Two upright plates carry the hinge of a pallet truck's tiller, and 400 are needed a year. From the hinge's axis, with Y away from the rider and Z up, a steel base lies 101 mm below, the hinge pin is 12 mm, and a gas spring of 300 N hangs on a 6 mm pin at (-17, -15). The tiller carries an 8 mm cross pin at (25, 0) when upright; the plates must stop this pin there, and again after the tiller has folded 80 degrees toward the rider. A flat switch needs two M3 screws at (0, -36) and (0, -48). The tiller also swings about an upright axis through the hinge's middle; for the pin that ends this swing, the base has a curved slot, 8.6 mm wide at a radius of 32 mm, on the side away from the rider. The pin ends 0.5 mm below the base's top. The swing's hollow spindle, which carries the tiller's cables, sits in a 20.4 mm hole in the base's middle and ends 3 mm below the base's top. Each plate has 8.7 mm of width between the spring's eye and the tiller's side. A rider may lean on the grip with 300 N, 280 mm from the hinge.

Leaning on the grip puts 300 × 280/25 = 3.4 kN on the stop pin, or 1.7 kN on each plate. I let the plates' own outline take it, so no stop has to be added. A ledge 4 mm below the hinge's level, half the pin's thickness, meets the pin when the tiller is upright. A horn above the hinge meets it at 80 degrees. The horn is about 19 mm wide at its root, and the pin presses 8 mm above that: 1,700 × 8 / (8 × 19²/6) = 28 MPa.

The plate is 8 mm S355, the most that the gap takes with some play. Laser cutting gives the stops and outline in one pass. The foot is 62 mm long, but its end away from the rider lies over the base's slot. That leaves at most 52 mm for the weld on the plate's outer side. The inner side, 9 mm from the middle, also crosses the edge of the spindle's hole, so the weld there has two runs, of at most 25 and 21 mm. The weld must stop short of slot and hole, or it blocks the swing's pin or the cables' way. The hinge hole is reamed with its partner after welding, and the spring's pin is a press fit. The switch's two holes are tapped.

The part in FreeCAD (millimetres):

```python
"""Yoke plate. The ledge and the horn end the tiller's travel."""

import FreeCAD as App
import Part
from FreeCAD import Vector
from math import acos, cos, radians, sin, tan

DOWEL_PRESS = 0.02  # holes for dowels and bearing rings are this much under size
FRAME_T = 8
BULK_TOP = 767
TOP_Z = BULK_TOP + FRAME_T
TILLER_Z = 965
TILLER_FOLD = 80
NECK_H = 75
BASE_GAP = 6
BASE_T = 8
TILLER_PIN_D = 12
BASE_Z = TOP_Z + NECK_H + BASE_GAP
YOKE_T = 8
STRUT_FOOT = (-17, -15)
TILLER_SWITCH_SCREWS = ((0, -36), (0, -48))


def outline(x, *corners):
    """A polygon through corners (y, z) or (y, z, radius), in the plane at x."""
    points = [Vector(x, corner[0], corner[1]) for corner in corners]
    spans = []
    for k, corner in enumerate(corners):
        here, radius = points[k], corner[2] if len(corner) > 2 else 0
        if not radius:
            spans.append((here, None, here))
            continue
        back, on = [(points[i % len(points)] - here).normalize() for i in (k - 1, k + 1)]
        half = acos(max(-1, min(1, back.dot(on)))) / 2
        leg = radius / tan(half)
        middle = here + (back + on).normalize() * (radius / sin(half) - radius)
        spans.append((here + back * leg, middle, here + on * leg))
    edges = []
    for (start, middle, end), following in zip(spans, spans[1:] + spans[:1]):
        if middle is not None:
            edges.append(Part.Arc(start, middle, end).toShape())
        if (following[0] - end).Length > 1e-6:
            edges.append(Part.LineSegment(end, following[0]).toShape())
    return Part.Face(Part.Wire(edges))


def holes(d, points):
    return [Part.makeCylinder(d / 2, 2 * YOKE_T, Vector(-YOKE_T, y, z), Vector(1, 0, 0)) for y, z in points]


foot, r = BASE_Z + BASE_T - TILLER_Z, 4
fold = radians(TILLER_FOLD)
horn = lambda reach: (reach * cos(fold) - r * sin(fold), reach * sin(fold) + r * cos(fold))
profile = outline(-YOKE_T / 2, (-30, foot), (32, foot), (32, -r, 2), (17, -r), (17, 14, 12), horn(17), (*horn(31), 2), (-14, 28, 6), (-30, 0, 10))
plate = profile.extrude(Vector(YOKE_T, 0, 0))
plate = plate.cut(
    holes(TILLER_PIN_D, [(0, 0)])
    + holes(6 - DOWEL_PRESS, [STRUT_FOOT])
    + holes(3, TILLER_SWITCH_SCREWS)
)

result = plate
Part.show(result)
```
